The wheelhead of a grinder slides up and down a round column and is kept from turning by a steel key on it. This part takes up the play between the head and one side of the key, and allows for wear.

Datum: the column's axis; x across the key, y outward through it, z along the column from the middle of the head.
- Column: 50 mm in diameter.
- Key: running side at x -4, top at y 29.5, longer than the head's travel.
- Keyway in the head: back wall at x -8.5, roof at y 33.5, z ±78.
- Two M4 set screws in the head press in the +x direction, at y 29 and z ±20. They must also carry the part along.
- Load: 50 N on the wheel, 180 mm from the column's axis.
- Travel 100 mm by hand, oiled, with some grit. 60 a year.

What matters is a pad that slides on steel without scoring it and can be followed up as it wears. Bronze CuSn12 does that, milled as a plain strip of 4 x 8 x 60.

The 4 mm thickness leaves 0.5 mm behind it for adjustment. The 8 mm height, from y 25 to 33, clears the column below and the roof above, and covers nearly all of the key's side that stands out of the column.

The load's moment is 50 x 180 = 9 N m. The screws back the strip at y 29, so the key takes 9000 / 29 = 310 N there. That is only 0.5 mm below the key's top, so the strip bears on the upper 3 x 0.5 = 1.5 mm of the key's side and not evenly on all 4.5 mm. Over 60 x 1.5 mm the pressure is 3.4 MPa on average and about 7 MPa at the key's top edge, which is still light for oiled bronze.

Each screw's point stands in a dimple 4.2 wide and 1 deep. The dimples make the strip travel with the head and leave 3 mm of bronze under the points.

CAD program (FreeCAD, mm):

```python
"""Saddle gib. Its screws take up all play on the column's key, so that the wheelhead keeps its bearing while it is raised."""

import FreeCAD as App
import Part
from FreeCAD import Vector

X = Vector(1, 0, 0)
COLUMN_D = 50
SADDLE_SPLIT = 10
COLUMN_KEY = (14, 9, 180)
SADDLE_GIB = (4, 8, 60)
SADDLE_GIB_DIMPLE = 4.2


def block(xs, ys, zs):
    """A box between the given limits."""
    return Part.makeBox(xs[1] - xs[0], ys[1] - ys[0], zs[1] - zs[0], Vector(xs[0], ys[0], zs[0]))


def drill(part, d, places, way, depth):
    return part.cut([Part.makeCylinder(d / 2, depth, p, way) for p in places])


def both(half, middle=0):
    return middle - half, middle + half


SADDLE_GIB_XS = (SADDLE_SPLIT - COLUMN_KEY[0] - SADDLE_GIB[0], SADDLE_SPLIT - COLUMN_KEY[0])
SADDLE_GIB_YS = (COLUMN_D / 2, COLUMN_D / 2 + SADDLE_GIB[1])
SADDLE_GIB_SCREWS = [Vector(SADDLE_GIB_XS[0] - 15, sum(SADDLE_GIB_YS) / 2, z) for z in both(20)]
SADDLE_GIB_SCREW_LENGTH = 16
tips = [p + X * SADDLE_GIB_SCREW_LENGTH for p in SADDLE_GIB_SCREWS]  # their points stand in the gib's dimples

gib = block(SADDLE_GIB_XS, SADDLE_GIB_YS, both(SADDLE_GIB[2] / 2))
gib = drill(gib, SADDLE_GIB_DIMPLE, tips, -X, SADDLE_GIB[0])

result = gib
Part.show(result)
```
